A light beam across a slat conveyor tells whether any part stands in a row. One bracket design should serve both ends: at one it holds an M12 barrel sensor with two thin nuts, 18 mm across flats, at the other a reflector 46 x 20 x 5 mm with two screw holes 34 apart. The bracket stands on a horizontal steel ledge with two M4 threads, 28 mm apart along the conveyor. The beam runs across the conveyor, 28 mm above the ledge and midway between the threads. From the threads, the slats' ends are 92 mm inward and the ledge's edge is 16 mm outward. There is no load beyond an occasional knock, but there is coolant mist. Make 240 a year.

An L of 3 mm DC01 sheet, laser-cut, folded once and zinc-plated, does both jobs. Its upright has a 12.5 mm hole for the sensor at beam height and two M4 threads 17 mm to either side of it for the reflector, so nobody has to sort left from right. The 3 mm sheet gives those threads about four turns, enough for a reflector of a few grams.

The upright is 46 mm wide, the same as the reflector, and 44 high, which leaves 16 mm above the beam's axis for the sensor's nut. It stands 27 mm inward of the ledge's threads, so 65 mm remain to the slats for the sensor's front end. The 37 mm foot ends 10 mm beyond the threads and stays on the ledge. Its two 4.5 mm holes lie either side of the sensor's barrel, which passes above them.

CAD program (CadQuery, mm):

```python
"""Low bracket.

x runs outward from the upright's inner face, 27 inward of the ledge's threads; y runs along the conveyor from midway between them, z up from the ledge.
"""

import cadquery as cq

CLEARANCE = {3: 3.4, 4: 4.5, 5: 5.5, 6: 6.6, 8: 9, 10: 11, 12: 13.5, 16: 17.5, 20: 24}
SENSOR_HOLE = 12.5
SIDE_Z = (720, 1050)
ROW_BEAM_Z = 1078
EYE_W = 46
EYE_T = 3
EYE_FOOT = 37
EYE_SCREW_X = 27
EYE_SCREW_Y = 14
REFLECTOR_SCREW = 17

z = ROW_BEAM_Z

eye = z - SIDE_Z[1]
top = eye + 16

bracket = (
    cq.Workplane("XZ")
    .polyline([(0, 0), (EYE_FOOT, 0), (EYE_FOOT, EYE_T), (EYE_T, EYE_T), (EYE_T, top), (0, top)])
    .close()
    .extrude(EYE_W / 2, both=True)
)
bracket = bracket.edges(cq.selectors.NearestToPointSelector((EYE_T, 0, EYE_T))).fillet(EYE_T)
bracket = bracket.edges(cq.selectors.NearestToPointSelector((0, 0, 0))).fillet(2 * EYE_T)

foot_holes = (
    cq.Workplane("XY")
    .pushPoints([(EYE_SCREW_X, -EYE_SCREW_Y), (EYE_SCREW_X, EYE_SCREW_Y)])
    .circle(CLEARANCE[4] / 2)
    .extrude(EYE_T)
)
sensor_hole = cq.Workplane("YZ").center(0, eye).circle(SENSOR_HOLE / 2).extrude(EYE_T)
reflector_holes = (
    cq.Workplane("YZ")
    .pushPoints([(-REFLECTOR_SCREW, eye), (REFLECTOR_SCREW, eye)])
    .circle(4 / 2)
    .extrude(EYE_T)
)

result = bracket.cut(foot_holes).cut(sensor_hole).cut(reflector_holes)
```
